- Closes the filler of a 16 litre pesticide tank on a drone; opened many times a day with gloves on.
- Heights are from the tank's skin. The neck has a trapezoid thread 112 × 6 mm, 108 mm at the root, with 30° flanks, and ends in a narrow bead at 16 mm, 102 mm across. The thread's crest tapers to 111.5 mm toward the top.
- A ring of foam, 3 mm thick and 113 mm across, is pressed into the cap. The bead should sink 1 mm into it.
- A push-in breather valve needs a 6 mm hole in 3.5 mm of wall, in the middle, with a flat seat for its 14 mm head.
- The cap must start on the thread without cross-threading, and must not scrape the tank.
- Sun, pesticide, fertiliser.
- 300 a year.

PP withstands the liquids and moulds well. Plain PP turns brittle in the sun, so it must be a black, UV-stabilised grade. A mould that unscrews itself would be dear for 300 caps a year, so the cap is moulded with a plain bore, and a lathe cuts the thread.

The rim starts 1 mm above the tank. The bore is 112.6 mm. Its first 2.5 mm have no thread and slide over the neck's tapered top with (112.6 - 111.5) / 2 = 0.55 mm of play, which squares the cap before the threads meet. The thread stands in to 109 mm, between 3.5 and 12.5 mm, and leaves a plain recess above for the foam. The ceiling is at 18 mm: 16 for the neck, plus 3 of foam, less 1 of squeeze. It comes off within 15 / 6 = 2.5 turns.

Outside it is 120 mm across, with twelve flutes 1.5 mm deep for a glove, 1° of draft and a 2 mm rounded top edge. Between its rim and a 24 mm hub the top is sunk by 0.6 mm; the hub keeps the full 3.5 mm for the valve.

The part in build123d (millimetres):

```python
"""Filler cap."""

import math
from build123d import *

LEAD_IN = 0.4
FILLER = dict(thread=112, root=108, pitch=6, bore=97, hole=100, high=16, relief=4.5, rim=1, roof=3.5, cap=120, room=112.6,
              taper=0.5, bead=102, gasket=3, squeeze=1)  # trapezoid thread 112 x 6, its crest tapered for an easy start
FLANK_ANGLE, GROOVE_ROOT, GROOVE_START = 30, 2, 2  # the filler neck's thread
RIDGE_D, RIDGE_FROM, RIDGE_TO, RIDGE_PLAY = 109, 3.5, 12.5, 0.05  # the cap's, between a plain pilot and a relief
CAP_DRAFT = 1
CAP_EDGE = 2
FLUTES = 12
FLUTE_D = 36
FLUTE_DEPTH = 1.5
CAP_PANEL_D, CAP_HUB_D, CAP_PANEL = 102, 24, 0.6  # the top is sunk between its rim and the vent's hub
VENT_STEM = 6
FOOT = (Align.CENTER, Align.CENTER, Align.MIN)
FLANK_SLOPE = math.tan(math.radians(FLANK_ANGLE))
RIDGE_CREST = FILLER["pitch"] - GROOVE_ROOT - (FILLER["room"] - RIDGE_D) * FLANK_SLOPE
RIDGE_START = GROOVE_START + (GROOVE_ROOT + (RIDGE_D - FILLER["root"]) * FLANK_SLOPE - RIDGE_CREST) / 2 - RIDGE_PLAY  # the gasket lifts the cap


def filler_coil(d, width, start, turns):
    """The filler's thread from a height, half a turn at a time: so wide at diameter d, and wider outward."""
    depth = (FILLER["room"] - d) / 2 + LEAD_IN
    outer = width + 2 * depth * FLANK_SLOPE
    with BuildPart() as coil:
        with BuildLine() as path:
            Helix(FILLER["pitch"], FILLER["pitch"] / 2, d / 2)
        with BuildSketch(Plane.XZ):
            Polygon((d / 2, -width / 2), (d / 2 + depth, -outer / 2), (d / 2 + depth, outer / 2), (d / 2, width / 2), align=None)
        sweep(path=path.wire(), is_frenet=True)
    return [Pos(0, 0, start + k * FILLER["pitch"] / 2) * Rot(0, 0, 180 * k) * coil.part for k in range(2 * turns)]


def ceiling(port):
    return port["high"] + port["gasket"] - port["squeeze"]


def cap_top(port):
    return ceiling(port) + port["roof"]


def filler_cap_room():
    """The bore, less its thread."""
    ridge = filler_coil(RIDGE_D, RIDGE_CREST, RIDGE_START - FILLER["pitch"], 4)
    with BuildPart() as room:
        with Locations((0, 0, FILLER["rim"])):
            Cylinder(FILLER["room"] / 2, ceiling(FILLER) - FILLER["rim"], align=FOOT)
        for length in ridge:
            add(length, mode=Mode.SUBTRACT)
        for low, high in ((FILLER["rim"], RIDGE_FROM), (RIDGE_TO, ceiling(FILLER))):
            with Locations((0, 0, low)):
                Cylinder(FILLER["room"] / 2, high - low, align=FOOT)
    return room.part


def filler_cap_body():
    with BuildPart() as body:
        with BuildSketch(Plane.XY.offset(FILLER["rim"])) as outline:
            Circle(FILLER["cap"] / 2)
            with PolarLocations(FILLER["cap"] / 2 + FLUTE_D / 2 - FLUTE_DEPTH, FLUTES):
                Circle(FLUTE_D / 2, mode=Mode.SUBTRACT)
            fillet(outline.vertices(), FLUTE_D / 4)
        extrude(amount=cap_top(FILLER) - FILLER["rim"], taper=CAP_DRAFT)
        fillet(body.faces().sort_by(Axis.Z)[-1].edges(), CAP_EDGE)
        with BuildSketch(Plane.XY.offset(cap_top(FILLER))):
            Circle(CAP_PANEL_D / 2)
            Circle(CAP_HUB_D / 2, mode=Mode.SUBTRACT)
        extrude(amount=-CAP_PANEL, taper=45, mode=Mode.SUBTRACT)
    return body.part


body, room = filler_cap_body(), filler_cap_room()
with BuildPart() as cap:
    add(body)
    add(room, mode=Mode.SUBTRACT)
    Hole(VENT_STEM / 2)

result = cap.part
```
